In a piezo stage a screw seats the rear of the stack and then carries its thrust, 272 N at rest and 600 N at most, into the steel frame. Measured from the frame's end face, an M10 x 0.5 thread runs 9.2 mm deep in a 10 mm deep bore, a 5 mm clearance hole continues inward on the same axis, and the crown of the stack's hardened 3 mm radius dome waits at 16.1 mm; nothing may stand out of the face. The frame grows 10.8 µm/m per kelvin and the ceramic hardly at all, so over 10 to 40 °C the screw should make up part of the difference. Yearly need: 200.

Thermal growth picks the material. 303 grows about 6 µm/m per kelvin more than the frame, so some 10 mm of it gives back about 2 µm over 30 K. It also turns well.

The M10 x 0.5 thread is 4.5 mm long, and its fine pitch makes 10 µm of advance a turn of 7°. From there a 4.5 mm nose passes through the 5 mm hole with 0.25 mm a side. At 600 N its solid part sees about 38 MPa.

Its tip has a 118° cone, 3.6 mm across, which centres the dome on a 3.1 mm circle. The cone is softer than a hardened dome and beds in at first loading, so the stage must be cycled before it is calibrated. The screw is 14 mm long, so its slotted end lies 2.7 mm inside the face.

The part in FreeCAD (millimetres):

```python
"""Preload screw. z runs inward from its slotted end, which lies 2.7 mm inside the frame's end face."""

from math import radians, tan
import FreeCAD as App
import Part
from FreeCAD import Vector

POINT = 118  # drill points and cone seats
BORE_D = 10
SEAT_D = 3.6
SCREW_THREAD, NOSE_D, SCREW_L, SLOT_W, SLOT_DEPTH, CHAMFER = 4.5, 4.5, 14, 1.5, 1.5, 0.4
SEAT_DEPTH = SEAT_D / 2 / tan(radians(POINT / 2))

# Its nose passes through the frame's 5 mm clearance hole and seats the stack's rear dome
screw = Part.makeCylinder(BORE_D / 2, SCREW_THREAD)
screw = screw.makeChamfer(CHAMFER, [e for e in screw.Edges if isinstance(e.Curve, Part.Circle)])
screw = screw.fuse(Part.makeCylinder(NOSE_D / 2, SCREW_L)).removeSplitter()
seat = Part.makeCone(0, SEAT_D / 2, SEAT_DEPTH, Vector(0, 0, SCREW_L - SEAT_DEPTH))
slot = Part.makeBox(BORE_D + 1, SLOT_W, SLOT_DEPTH, Vector(-(BORE_D + 1) / 2, -SLOT_W / 2, 0))
screw = screw.cut(seat).cut(slot).removeSplitter()

result = screw
Part.show(result)
```
